Torque for a drilling spindle comes from a sleeve that stays put while the spindle travels. Your shaft joins them and slides in the sleeve. Zero is the shaft's front end, with the spindle retracted.

In front, a pressed-on coupling covers the first 29 mm, with a 5 mm cross pin at 15 mm that holds only lengthwise. The sleeve's driving length runs from 261 to 305 mm. Behind it the sleeve is bored 21 mm and is shut at 411 mm. Coupling and sleeve are broached to your profile from 16 mm pilot bores.

The shaft moves 100 mm forward and up to 6 mm past either end. At full stroke at least 30 mm must stay engaged. Peak torque is 42 N·m, top speed 5,000 rpm, with grease in the sleeve. Build quantity is 300 a year.

Length comes first. At full stroke the sleeve's driving length starts 361 mm from the shaft's front, so 400 mm leaves 39 mm engaged. Retracted past its end, the shaft still stops 5 mm short of the closed end.

The profile is an involute spline with 14 teeth of module 1.25, 20 mm over the tips, which passes the 21 mm bore. One hob cuts it from end to end, so the bar needs no turning. At the 14.4 mm root, 42 N·m gives 72 MPa, which suits heat-treated 42CrMo4. Each tooth bears on about 2 × 39 mm at full stroke, or 4 to 5 MPa if all share.

The teeth are hardened where the sleeve slides. Both ends are chamfered 0.5 mm to enter the broached bores, and the cross hole is drilled through a tooth.

The model, in CadQuery:

```python
"""Spline shaft."""

import math
import cadquery as cq


def polar(r, angle):
    return r * math.cos(math.radians(angle)), r * math.sin(math.radians(angle))


LEAD_IN = 0.5
PIN_D = 5
SPLINE_MODULE, SPLINE_TEETH, SPLINE_ANGLE = 1.25, 14, 25  # involute for the hob, not straight-sided
SPLINE_D = SPLINE_MODULE * (SPLINE_TEETH + 2)
SPLINE_ROOT = SPLINE_MODULE * (SPLINE_TEETH - 2.5)
SHAFT_X, SHAFT_L = 217, 400  # its front end's station in the machine, counted from the same zero as the pins' stations, and its length
PIN_XS = (201, 232)  # the pins only hold the coupling's two shafts lengthwise


def flank(r):
    """Half the angle that a spline tooth takes at radius r."""
    pitch_r, pressure = SPLINE_MODULE * SPLINE_TEETH / 2, math.radians(SPLINE_ANGLE)
    here = math.acos(min(1, pitch_r * math.cos(pressure) / r))
    return math.degrees(math.pi / 2 / SPLINE_TEETH + math.tan(pressure) - pressure - math.tan(here) + here)


def spline_section():
    root, mid, tip, step = SPLINE_ROOT / 2, SPLINE_MODULE * SPLINE_TEETH / 2, SPLINE_D / 2, 360 / SPLINE_TEETH
    section = cq.Workplane("XY").moveTo(*polar(root, -flank(root)))
    for a in (k * step for k in range(SPLINE_TEETH)):
        section = (
            section
            .threePointArc(polar(mid, a - flank(mid)), polar(tip, a - flank(tip)))
            .threePointArc(polar(tip, a), polar(tip, a + flank(tip)))
            .threePointArc(polar(mid, a + flank(mid)), polar(root, a + flank(root)))
            .lineTo(*polar(root, a + step - flank(root)))
        )
    return section.close()


def spline_length(length):
    """Splined stock from z = 0, its teeth chamfered at both ends."""
    return (
        cq.Workplane("XY")
        .circle(SPLINE_D / 2 + 1)
        .extrude(length)
        .edges("%CIRCLE")
        .chamfer(LEAD_IN + 1)
        .intersect(spline_section().extrude(length))
    )


pin_hole = (
    cq.Workplane("YZ", origin=(0, 0, PIN_XS[1] - SHAFT_X))
    .circle(PIN_D / 2)
    .extrude(SPLINE_D, both=True)
)

result = spline_length(SHAFT_L).cut(pin_hole)
```
